- Closes the top of a wall display cabinet and passes its hanging weight, 80 N loaded, from two hangers to the side frames.
- Datum: middle of the door's face, y toward the wall; heights from the board's underside (mm).
- Below: side frames with screw pilots at (±111.6, 43.4) and (±128.6, 70.5).
- In front: an upright ornamental board whose rear face is at y = 9, with screws at x = ±86, height 6.
- At the sides: crown mouldings seat along lines from (±100, 0) to (±162.8, 100.4). They also lie on the upper face, 12 above the underside.
- Behind: a 3 thick, 290 wide back panel, rear face at y = 100.4, rising 8.5. Hanger screws pass through it at x = ±84.5 and ±115.5, height 5, and reach 15.5 beyond it.
- Hidden from the front. 5,000 a year.

This board is the cabinet's hanging beam, so it has to hold screws in its edges. I use 12 mm maple, sawn to a trapezoid 211 mm wide in front and 325 mm at the wall. Its ends follow the seating lines of the mouldings, and its front edge is the glue face for the ornamental board.

The back panel needs a rebate 3 mm deep and 9 mm high, routed from below, which leaves 3 mm of wood above it. The hanger screws enter the rebate's floor, where the board is solid in front of them. Their pilots are 2.1 mm wide and 17 mm deep, as are the two in the front edge.

Four 3.2 mm holes, countersunk from above, take the screws into the side frames. They lie out of sight behind the crown.

The model, in CadQuery:

```python
"""Top board."""

from math import cos, radians, sin, tan
import cadquery as cq

CANT = 32
SIN, COS, TAN = sin(radians(CANT)), cos(radians(CANT)), tan(radians(CANT))
SIDE_W = 110
TOP_T = 12
FRAME_T = 12
DOOR_W, SHUT_GAP = 200, 1.5
BEVEL = FRAME_T * TAN
SIDE_Y = FRAME_T + SHUT_GAP
BACK_Y = SIDE_Y + (SIDE_W - BEVEL) * COS
REAR_X = DOOR_W / 2 + (SIDE_W - BEVEL) * SIN
BACK_W = 290
BACK_T = 3
BACK_ROOM = 0.5
BACK_HIGH = 9
REBATE_R = 4
CROWN_IN = 9
PEDIMENT_SCREW_X = 86
HANGER_X = 100
HANGER_SCREW_X = 15.5
HANGER_EDGE = 5
CLEAR = 3.2
SINK = 6
PILOT = 2.1
RAIL_SCREW_X = 16
EDGE_PILOT_L = 17
ON_BACK = cq.Plane((0, BACK_Y, 0), (-1, 0, 0), (0, 1, 0))

TOP_SCREWS = [
    (
        side * (REAR_X + (x - SIDE_W / 2) * SIN - FRAME_T / 2 * COS),
        BACK_Y + (x - SIDE_W / 2) * COS + FRAME_T / 2 * SIN,
    )
    for side in (-1, 1)
    for x in (-RAIL_SCREW_X, RAIL_SCREW_X)
]
PEDIMENT_SCREWS = [(x, TOP_T / 2) for x in (-PEDIMENT_SCREW_X, PEDIMENT_SCREW_X)]
HANGER_HOLES = [
    (hanger + x, HANGER_EDGE)
    for hanger in (-HANGER_X, HANGER_X)
    for x in (-HANGER_SCREW_X, HANGER_SCREW_X)
]


def plan(front, back, out):
    """Corners of a board from y = front to y = back, whose ends stand out from the line of the door's corners."""
    (x0, y0), (x1, y1) = [(DOOR_W / 2 + y * TAN + out / COS, y) for y in (front, back)]
    return [(-x1, y1), (-x0, y0), (x0, y0), (x1, y1)]


TOP_PLAN = plan(CROWN_IN, BACK_Y, 0)


def back_rebate(depth):
    return (
        cq.Workplane("XY")
        .center(0, BACK_Y - depth + REBATE_R)
        .slot2D(BACK_W + 2 * BACK_ROOM + 2 * REBATE_R, 2 * REBATE_R)
        .extrude(BACK_HIGH)
    )


result = (
    cq.Workplane("XY")
    .polyline(TOP_PLAN)
    .close()
    .extrude(TOP_T)
    .cut(back_rebate(BACK_T))
    .copyWorkplane(cq.Workplane("XY", origin=(0, 0, TOP_T)))
    .pushPoints(TOP_SCREWS)
    .cskHole(CLEAR, SINK, 90)
    .copyWorkplane(cq.Workplane("XZ", origin=(0, CROWN_IN, 0)))
    .pushPoints(PEDIMENT_SCREWS)
    .hole(PILOT, EDGE_PILOT_L)
    .copyWorkplane(cq.Workplane(ON_BACK).workplane(offset=-BACK_T))
    .pushPoints(HANGER_HOLES)
    .hole(PILOT, EDGE_PILOT_L)
)
```
